Twenty times a year we need a light, open-topped case to protect a helicopter's servo power board, 40 x 84 x 1.6 mm with screw holes on a 33 x 77 mm pattern, on a 1.5 mm metal deck; a separate lid closes it and carries a 32 g autopilot. Seen from above, with x across and y along from the case's centre, the deck has two holes for screws from below, at (14, 28) and (-14, -28) mm. The board has solder joints underneath, a 12 x 7 mm supply socket lying at the middle of each end whose plug goes in level, and upright plugs whose bent leads need 19 mm above the board and leave toward both ends.

Posts, screw bosses and openings all come in one piece if the case is printed in PA12 powder, and twenty a year would never repay a mould. It is 46 x 104 x 30 mm with 2 mm walls. That leaves 1 mm beside the board and 8 mm at each end.

Four posts hold the board 7 mm up. The two deck bosses stop at 5.5 mm, so they stay clear of the solder joints. From the board up to the rim 21.4 mm remain for plugs and bent leads. Each end has a 12 x 7 mm window level with the supply socket, and above it a notch 30 mm wide and 7 mm deep, open at the top, so that leads can be laid in before the lid goes on. Corner bosses 7 mm across, with 2.2 mm pilot holes, take tapping screws for the lid.

CAD program (build123d, mm):

```python
"""Avionics case."""

import math
from build123d import *

WALL = 2  # printed cases
PILOT = 2.2  # for 2.9 tapping screws
CASE, CASE_Y = (46, 104, 30), 140
BOARD_T = 1.6
BOARD_HOLES = (33, 77)
BOARD_Z = 7
SUPPLY_SOCKET = (12, 13, 7)
CASE_FEET = (14, 28)
X, Y, Z = Vector(1, 0, 0), Vector(0, 1, 0), Vector(0, 0, 1)
UP = (Align.CENTER, Align.CENTER, Align.MIN)
SIDES = (1, -1)


def outline(corners, plane=Plane.XY):
    """A face through corners (u, v) or (u, v, radius)."""
    points = [Vector(c[0], c[1]) for c in corners]
    runs = []
    for k, (corner, p) in enumerate(zip(corners, points)):
        if len(corner) == 2:
            runs.append([p])
            continue
        a, b = (points[k - 1] - p).normalized(), (points[(k + 1) % len(points)] - p).normalized()
        half = math.radians(a.get_angle(b)) / 2
        reach = corner[2] / math.tan(half)
        runs.append([p + a * reach, p + (a + b).normalized() * corner[2] * (1 / math.sin(half) - 1), p + b * reach])
    edges = []
    for run, following in zip(runs, runs[1:] + runs[:1]):
        if len(run) == 3:
            edges.append(Edge.make_three_point_arc(*run))
        if (following[0] - run[-1]).length > 1e-6:
            edges.append(Edge.make_line(run[-1], following[0]))
    return plane * Face(Wire(edges))


def window(u0, u1, v0, v1, r=0):
    return [(u, v, r) if r else (u, v) for u, v in ((u0, v0), (u1, v0), (u1, v1), (u0, v1))]


def prism(corners, axis, start, end, mode=Mode.ADD):
    """Extrudes an outline in (y, z), (x, z) or (x, y) along the third axis."""
    plane, way = {"x": (Plane.YZ.offset(start), X), "y": (Plane.XZ.offset(-start), Y), "z": (Plane.XY.offset(start), Z)}[axis]
    extrude(outline(corners, plane), amount=end - start, dir=way, mode=mode)


def facing(spot, way):
    return Plane(origin=spot, z_dir=way).location


def bosses(d, length, way, *spots, mode=Mode.ADD):
    with Locations(*[facing(spot, way) for spot in spots]):
        Cylinder(d / 2, length, align=UP, mode=mode)


def holes(d, depth, way, *spots):
    bosses(d, depth, way, *spots, mode=Mode.SUBTRACT)


CASE_SCREWS = [(side * CASE_FEET[0], CASE_Y + side * CASE_FEET[1]) for side in SIDES]
CASE_LID_SCREWS = [(a * (CASE[0] / 2 - 4), b * (CASE[1] / 2 - 4)) for a in SIDES for b in SIDES]
BOARD_SCREWS = [(a * BOARD_HOLES[0] / 2, b * BOARD_HOLES[1] / 2) for a in SIDES for b in SIDES]

w, length, h = CASE
feet, board = [(x, y - CASE_Y, 0) for x, y in CASE_SCREWS], BOARD_Z + BOARD_T
with BuildPart() as case:
    prism(window(-w / 2, w / 2, -length / 2, length / 2, 3), "z", 0, h)
    prism(window(WALL - w / 2, w / 2 - WALL, WALL - length / 2, length / 2 - WALL, 1), "z", WALL, h, Mode.SUBTRACT)
    bosses(7, h, Z, *[(x, y, 0) for x, y in CASE_LID_SCREWS])
    holes(PILOT, 10, -Z, *[(x, y, h) for x, y in CASE_LID_SCREWS])
    bosses(5.5, BOARD_Z, Z, *[(x, y, 0) for x, y in BOARD_SCREWS])
    holes(1.7, 5.8, -Z, *[(x, y, BOARD_Z) for x, y in BOARD_SCREWS])
    bosses(7, BOARD_Z - 1.5, Z, *feet)
    holes(PILOT, BOARD_Z, Z, *feet)
    prism(window(-15, 15, h - 7, h + 5, 2), "y", -length / 2, length / 2, Mode.SUBTRACT)  # leads leave at both ends
    prism(window(-SUPPLY_SOCKET[0] / 2, SUPPLY_SOCKET[0] / 2, board, board + SUPPLY_SOCKET[2], 1), "y", -length / 2, length / 2, Mode.SUBTRACT)  # for the supply plugs

result = case.part
```
